An optical encoder on the back of a motor needs a lid that keeps out dust and jets of water (IP55). Datum: the joint with the rear bracket, distances in mm rearward, angles from the cable side, anticlockwise seen from the rear.
- Bracket: outline 80 across flats, corners cut back to 25.5 (R8.5 inside, R2 outside); spigot 73.94 × 3.5 with a 1 mm O-ring in a groove from 0.8 to 2.3, 72.44 across its floor.
- Four M3 × 18 screws at radius 41.5, at 60° and every 90°, enter the bracket by 4.3.
- Inside: the shaft end reaches 15.5; leads circle the encoder out to radius 32.5.
- Cable outlet at 0°, centred at 7.5: base 25 × 11, corners R3, on a flat 39.5 from the axis. Its two M2.5 screws stand 9.5 either side and enter 3.4. A 5 mm cable's leads pass between them.
- Nothing beyond 27.
- Yearly need: 20,000.

A deep closed shell with a sealed mouth suits an A380 die casting. Only the joint face, the mouth, the outlet's seat and the holes are machined.

It is 19 mm high with a 2 mm roof, which clears the shaft end by 1.5 mm. The mouth is bored to 74.0 and squeezes the O-ring into a 0.78 mm gap. Above it the room is 73.2 across and tapers for the die.

The cover screws would be too short for the full height, so a notch 5.3 mm deep at each puts its head 13.7 mm above the joint. The four lobes without screws are cored from below.

The outlet's threads must not open into the encoder's room. Two pads inside the wall take them, and leave over 1 mm of metal beyond the drill's point. The cable hole is 5.5 mm, and the outlet's seat leaves its base 0.2 mm free all round.

The model, in build123d:

```python
"""Encoder cover."""

import functools
import math
from build123d import *

BODY = 80  # across the flats
LOBE, LOBE_R, RELIEF_R = 25.5, 2, 8.5  # the corners are cut back for a key on the mounting bolts
COVER_AT = 48
BACK_AT = 67
DRAFT_OUT = 1.3
DRAFT_IN = 3
STOCK = 0.5  # on cast faces that are machined
ROOT = 0.6  # fillet on the pads
LEAD = 0.4  # lead-in chamfers
TIE_R, TIE_ANGLE, LID_ANGLE = 41.5, 30, 60  # four lobes are cored out, cover screws in the other four
LID_SPIGOT_D = 74
LID_SPIGOT_H = 3.5
LID_H = BACK_AT - COVER_AT
ROOF, LID_ROOM_D, LOBE_CORE_D = 2, 73.2, 5
NOTCH_X, NOTCH_Y, NOTCH_DEEP, NOTCH_R = 32.3, 17.3, 5.3, 3
ROOF_EDGE, NOTCH_EDGE = 0.6, 1
PAD_X, PAD_W, PAD_Z = 31.8, 7, 4.3  # two pads keep the outlet's screw holes blind
SIGNAL_D = 5
SIGNAL_AT = 55.5
SIGNAL_SEAT = 39.5
SIGNAL_L = 11
SIGNAL_W = 25
SIGNAL_R = 3
SIGNAL_SCREW_Y = 9.5
SIGNAL_HOLE = SIGNAL_D + 0.5
CLEAR = {2: 2.4, 2.5: 2.9, 3: 3.4}


def polar(r, angle):
    return r * math.cos(math.radians(angle)), r * math.sin(math.radians(angle))


def circle_of(r, count, first=0):
    return [polar(r, first + k * 360 / count) for k in range(count)]


def lean(depth, angle):
    return depth * math.tan(math.radians(angle))


def section(points, radii=None):
    """Half a section through (r, z) points, to revolve; radii rounds the corners, by their index."""
    with BuildSketch(Plane.XZ) as half:
        Polygon(*points, align=None)
        for k, radius in (radii or {}).items():
            fillet(half.vertices().sort_by_distance((*points[k], 0))[0], radius)
    return half.sketch


def blind_hole(d, depth, drill_d, drill_depth):
    """Section of a tapped or reamed hole that runs from z = 0 toward +z, with its drill's point."""
    point = drill_depth + lean(drill_d / 2, 31)
    return section([(0, 0), (d / 2, 0), (d / 2, depth), (drill_d / 2, depth), (drill_d / 2, drill_depth), (0, point)])


def body_outline(z=0):
    with BuildSketch(Plane.XY.offset(z)) as outline:
        Rectangle(BODY, 2 * LOBE)
        Rectangle(2 * LOBE, BODY)
        corners = outline.vertices().group_by(lambda v: round(math.hypot(v.X, v.Y)))
        fillet(corners[0], RELIEF_R)
        fillet([v for v in outline.vertices() if math.hypot(v.X, v.Y) > math.hypot(BODY / 2, LOBE) - 0.1], LOBE_R)
    return outline.sketch


TIES, LID_SCREWS = circle_of(TIE_R, 4, TIE_ANGLE), circle_of(TIE_R, 4, LID_ANGLE)
SIGNAL_THREAD = (2.5, 4.2, 2.05, 5.4)


def inside(path):
    """What a boring bar takes out within a path."""
    return section([(0, path[0][1]), *path, (0, path[-1][1])])


@functools.cache
def cover_casting():
    """The die casting, parted at the stock of its joint face."""
    room = LID_H - ROOF
    with BuildPart() as casting:
        extrude(body_outline(-STOCK), amount=LID_H + STOCK, taper=DRAFT_OUT - 0.2)
        with BuildSketch(Plane.XY.offset(LID_H - NOTCH_DEEP)):
            with PolarLocations(0, 4), Locations((NOTCH_X + 6, -NOTCH_Y - 6)):
                RectangleRounded(12, 12, NOTCH_R)
        extrude(amount=NOTCH_DEEP, taper=-DRAFT_IN, mode=Mode.SUBTRACT)
        fillet([edge for edge in casting.edges(Select.NEW) if edge.bounding_box().size.Z > NOTCH_DEEP / 2], NOTCH_EDGE)
        fillet(casting.edges().group_by(Axis.Z)[-1], ROOF_EDGE)
        revolve(section([(0, -STOCK), (LID_ROOM_D / 2, -STOCK), (LID_ROOM_D / 2 - lean(room, 2.2), room), (0, room)], {2: 1.5}), Axis.Z, mode=Mode.SUBTRACT)
        with BuildSketch(Plane.XY.offset(room + 0.5)):
            with Locations((PAD_X, -SIGNAL_SCREW_Y), (PAD_X, SIGNAL_SCREW_Y)):
                RectangleRounded(PAD_W + 0.5, PAD_W, 1.5, align=(Align.MIN, Align.CENTER))
        extrude(amount=PAD_Z - room - 0.5, taper=2.2)
        fillet(casting.edges(Select.NEW), ROOT)
        # the lobes without a screw are cored out
        with BuildSketch(Plane.XY.offset(-STOCK)):
            with Locations(*TIES):
                Circle(LOBE_CORE_D / 2)
        extrude(amount=room - 1.5, taper=2.5, mode=Mode.SUBTRACT)
    return casting.part


LID_MOUTH = [(LID_SPIGOT_D / 2 + LEAD, 0), (LID_SPIGOT_D / 2, LEAD), (LID_SPIGOT_D / 2, LID_SPIGOT_H + 0.4), (LID_ROOM_D / 2 - 1, LID_SPIGOT_H + 0.4)]
SIGNAL_Z, SEAT_PLAY = SIGNAL_AT - COVER_AT, 0.4

casting = cover_casting()
with BuildPart() as cover:
    add(casting)
    split(bisect_by=Plane.XY)
    revolve(inside(LID_MOUTH), Axis.Z, mode=Mode.SUBTRACT)
    with Locations(*LID_SCREWS):
        Hole(CLEAR[3] / 2)
    seat = Plane((SIGNAL_SEAT, 0, SIGNAL_Z), (0, 1, 0), (1, 0, 0))
    with BuildSketch(seat):
        RectangleRounded(SIGNAL_W + SEAT_PLAY, SIGNAL_L + SEAT_PLAY, SIGNAL_R + SEAT_PLAY / 2)
    extrude(amount=1, mode=Mode.SUBTRACT)
    with BuildSketch(seat):
        Circle(SIGNAL_HOLE / 2)
    extrude(amount=-5, mode=Mode.SUBTRACT)
    for y in -SIGNAL_SCREW_Y, SIGNAL_SCREW_Y:
        mouth = (SIGNAL_SEAT, y, SIGNAL_Z)
        revolve(Pos(mouth) * Rot(0, -90, 0) * blind_hole(*SIGNAL_THREAD), Axis(mouth, (1, 0, 0)), mode=Mode.SUBTRACT)

result = cover.part
```
